Along each side of a screeding robot's frame, an upper rail joins two cross members that stand 645 mm apart. Measured from the rail's middle, a thin side panel, bedded on a film of sealant, is screwed flat to its outer face with M6 at 0 and ±297.5 mm, and a tray of electrics, 10 kg in all, lies on its top face and is held by M6 at ±217.5 mm; the rail on the far side bears half of it. The actuator that lifts the robot's head pulls forward on the middle of the front cross member, with 6 kN at its peak and 73 mm off that member's axis; the two rails that tie the member back lie 590 mm apart between centres. The neighbours are square tubes of 40 mm, flush with this rail. Panels and tray come off for service, and the body has to stay tight when it is hosed. The yearly need is 400.

The tray's 5 kg hardly loads the rail; the lift does more. Each rail takes at most half of its pull, 3 kN. Were the welded corners quite stiff, the cross member would also bend the rail sideways with 6000 x 590 / 8 = 443 N m and, by twisting, up or down with 6000 x 73 / 2 = 219 N m. Together that makes about 165 MPa at the nut's hole nearest the end, under half of the 355 MPa at which S355 yields. So the rail is chosen for how it joins, not for strength. The same 40 x 40 x 3 S355 tube as its neighbours gives flush faces for the panel and full-width welds at the ends. It is sawn to 645 mm.

A 3 mm wall would hold just three turns of an M6 thread, which wouldn't last through repeated service. So each screw gets a blind rivet nut in a 9 mm hole: three in the outer face and two in the top. The holes are countersunk to 11 mm, so that the nuts' heads lie flush and panel and tray sit flat on the tube. They are drilled from a jig once the frame is welded, because welding would shift them.

Both ends are welded shut, so a 5 mm hole, 60 mm from the middle, vents the tube. It is in the outer face, where the panel covers it.

The model, in FreeCAD:

```python
"""Side rail, along z about its middle; x points out of the robot and y up. FRONT, MIDDLE and the screws' places are measured along the robot from its front axle."""

import FreeCAD as App
import Part
from FreeCAD import Vector

TUBE, TUBE_WALL, TUBE_R, VENT, VENT_AT = 40, 3, 5, 5, -60
FRONT = -125
MIDDLE = 600
SIDE_SCREWS = (-60, 237.5, 535)
TRAY_SCREW_YS = (20, 455)
RIVET_NUTS = {5: (7, 9, 9.8), 6: (9, 11, 11.2)}  # hole, countersunk head, and length as set
X, Y, Z = Vector(1, 0, 0), Vector(0, 1, 0), Vector(0, 0, 1)


def rounded_bar(length, size, radius):
    """Square bar along z, about its middle, with its long edges rounded."""
    bar = Part.makeBox(size, size, length, Vector(-size / 2, -size / 2, -length / 2))
    return bar.makeFillet(radius, [e for e in bar.Edges if abs(e.Length - length) < 1e-6])


def box_tube(length, size=TUBE, wall=TUBE_WALL):
    """Square tube along z, about its middle."""
    outer = rounded_bar(length, size, wall + TUBE_R - TUBE_WALL)
    inner = rounded_bar(length, size - 2 * wall, TUBE_R - TUBE_WALL)
    return outer.cut(inner)


def vent(along=0):
    """Lets the air out of a tube while its ends are welded shut."""
    return Part.makeCylinder(VENT / 2, TUBE_WALL + 1, Vector(TUBE / 2, 0, along), X * -1)


def wall_seats(thread, way, stations, size=TUBE, wall=TUBE_WALL):
    """Countersunk holes for blind rivet nuts, through one wall of a tube."""
    hole, head, _ = RIVET_NUTS[thread]
    seats = []
    for z in stations:
        place = way * (size / 2) + Z * z
        drill = Part.makeCylinder(hole / 2, wall + 1, place, way * -1)
        # 90 degree countersink
        sink = Part.makeCone(head / 2, hole / 2, (head - hole) / 2, place, way * -1)
        seats.append(drill.fuse(sink))
    return seats


SIDE_RAIL_Y = (FRONT + MIDDLE) / 2

rail = box_tube(MIDDLE - FRONT - 2 * TUBE)
rail = rail.cut(vent(VENT_AT))
for seat in wall_seats(6, X, [y - SIDE_RAIL_Y for y in SIDE_SCREWS]):
    rail = rail.cut(seat)
for seat in wall_seats(6, Y, [y - SIDE_RAIL_Y for y in TRAY_SCREW_YS]):
    rail = rail.cut(seat)

result = rail.removeSplitter()
Part.show(result)
```
